An exercise machine's sensor board sits above its gearmotor, under a cover. This part carries the board from the motor's bracket.

All positions are from the point under the board's centre, at the height of the bracket's top face. x runs toward the motor's rear.

1. The bracket's top face spans x = −56 to −46 and is 43 wide. It has M3 threads at x = −51, y = ±18.
2. The board is 80 × 58 mm. It stands on four posts at x = ±23, y = ±24, each 4.2 mm in diameter and 8 mm long, whose tops are at z = 8.
3. The motor's crown lies 1.75 mm below the bracket's top face, under the free end, and must not be touched.
4. The cover arches over it, with its inner faces at about y = ±38 at z = 3.
5. A hand pushing plugs home may press down with 30 N at the end, x = 40.
6. Ten a year; warm, dry air.

Deflection decides the thickness. The shelf is held only at the bracket, so its free end stands out 86 mm, with the motor 1.75 mm below. In 3 mm aluminium, 58 mm wide, 30 N bends it by 30 × 86³ / (3 × 70,000 × 130) = 0.7 mm. At 2 mm thick it would bend 2.4 mm and touch the motor.

The shelf is a flat plate of 5052-H32, 96 × 58 mm: as wide as the board, and long enough to cover the bracket's top. Flat laser cutting gives the outline with 4 mm corners.

The four post holes are drilled and reamed to 4.2 mm, because the posts press in and a laser-cut edge is too rough for that. The posts sit flush with the underside, so nothing hangs down toward the motor. The two bracket holes are 3.4 mm.

The part in CadQuery (millimetres):

```python
"""Board shelf."""

import cadquery as cq

CLEAR = {2: 2.4, 3: 3.4, 4: 4.5, 5: 5.5, 6: 6.6, 8: 8.2}
FIXED_X = 677
BRACKET_X = FIXED_X + 64
BRACKET_T = 10
PCB_X = 797
PCB_L = 80
PCB_W = 58
PCB_HOLES = [(x, y) for x in (-23, 23) for y in (-24, 24)]
SHELF_T = 3
SHELF_R = 4
SHELF_SCREW_Y = 18
STANDOFF_D = 4.2
SHELF_X0, SHELF_X1 = BRACKET_X - PCB_X, PCB_L / 2
SHELF_HOLES = [(SHELF_X0 + BRACKET_T / 2, y) for y in (-SHELF_SCREW_Y, SHELF_SCREW_Y)]

shelf = (
    cq.Workplane("XY")
    .center((SHELF_X0 + SHELF_X1) / 2, 0)
    .rect(SHELF_X1 - SHELF_X0, PCB_W)
    .extrude(SHELF_T)
    .edges("|Z")
    .fillet(SHELF_R)
)
top = cq.Workplane("XY", origin=(0, 0, SHELF_T))
shelf = shelf.cut(top.pushPoints(PCB_HOLES).circle(STANDOFF_D / 2).extrude(-SHELF_T))
shelf = shelf.cut(top.pushPoints(SHELF_HOLES).circle(CLEAR[3] / 2).extrude(-SHELF_T))

result = shelf
```
